Where a servo's flat lead of three 1.3 mm wires leaves the case, it needs protection from chafing, and the hole must be closed to dust and to a mist of fuel and oil. The lead crosses a wall 0.9 mm thick through a notch 5.4 mm wide and 2.6 mm high, formed by two shells that close on each other; take the lead's centre line at the wall's outer face as the datum. Inside, the floor lies 1.9 mm below the datum and a circuit board begins 1.0 mm behind the wall. The lead gets tugged whenever someone pulls the plug, and 30,000 servos a year each take one.

Fuel and oil point to nitrile rubber, pressed in a mould with a side core for the lead's slot.

The neck is as long as the wall is thick and 0.3 mm larger than the notch both ways, 5.7 x 2.9 mm, so the closing shells squeeze it tight. The slot measures 3.75 x 1.15 mm, 0.15 mm less than the three wires. The rubber is stretched over them and grips. By itself it doesn't seal: the grooves between the round wires are 0.65 mm deep, and stretch and squeeze together press the rubber in by only 0.075 + 0.15 = 0.225 mm a side, so mist could creep along them. The adhesive that holds the lead therefore fills the grooves too.

Against tugs, a flange 0.8 mm thick sits behind the wall, 0.2 mm short of the board. It reaches 1 mm past the notch at the sides and top. Below, only 0.6 mm remains before the floor, so the flange is set off-centre and still catches on all four edges.

The flange holds the grommet, but not the lead. In rubber of 60 Shore A the squeezed neck grips the lead with roughly 5 N, and less once oil gets in, while a hand can easily pull with 20 N and so load the wires' joints on the board. So the lead is bonded into the slot over its full 4.3 mm with a flexible two-part polyurethane adhesive, which sticks to nitrile rubber and to the wires' PVC and withstands fuel and oil. It has no solvent, so it stays in the grooves at full volume, where a nitrile cement would shrink as it dries. Before the plug is fitted, the lead is threaded through the slot, coated on both sides and drawn into place, with a little slack left toward the board; the slot's edge wipes off the surplus and leaves the grooves full. The adhesive hardens before the grommet goes into the notch. Over the slot's 40 mm², 20 N is then a shear of 0.5 MPa, well within such a bond.

Outside, a boot 2.6 mm long tapers at 8° and spreads the lead's bend. At its root it is 0.55 mm larger than the notch on every side, which covers the joint.

The model, in CadQuery:

```python
"""Grommet. Origin on the lead's centre line at the wall's outer face; the neck sits in the shells' notch, and the flange catches behind all four of its edges. Drawn as moulded, before it is squeezed."""

import cadquery as cq

WALL = 0.9
WIRE_D = 1.3
NECK_W, NECK_H, SILL = 5.4, 2.6, 0.6  # the notch lies across the seam between the two shells, SILL above the floor
FLANGE_T, FLANGE_OUT, BOOT_OUT, BOOT_L = 0.8, 1, 0.55, 2.6
NECK_SQUEEZE, LEAD_SQUEEZE = 0.3, 0.15  # the shells squeeze the grommet's neck, and it is stretched over the lead


def lead_slot():
    return cq.Workplane("XZ").slot2D(3 * WIRE_D - LEAD_SQUEEZE, WIRE_D - LEAD_SQUEEZE)


neck = cq.Workplane("XZ").rect(NECK_W + NECK_SQUEEZE, NECK_H + NECK_SQUEEZE).extrude(WALL)

flange = (
    cq.Workplane("XZ", origin=(0, -WALL, (FLANGE_OUT - SILL) / 2))
    .rect(NECK_W + 2 * FLANGE_OUT, NECK_H + FLANGE_OUT + SILL)
    .extrude(FLANGE_T)
    .edges("|Y")
    .fillet(0.3)
)

boot_profile = cq.Sketch().rect(NECK_H + 2 * BOOT_OUT, NECK_W + 2 * BOOT_OUT).vertices().fillet(0.8).reset()
boot = cq.Workplane("ZX").placeSketch(boot_profile).extrude(BOOT_L, taper=8)

grommet = neck.union(flange).union(boot)

# the lead is bonded in with polyurethane adhesive, which also fills the grooves between its wires
grommet = grommet.cut(lead_slot().extrude(BOOT_L, both=True))

result = grommet
```
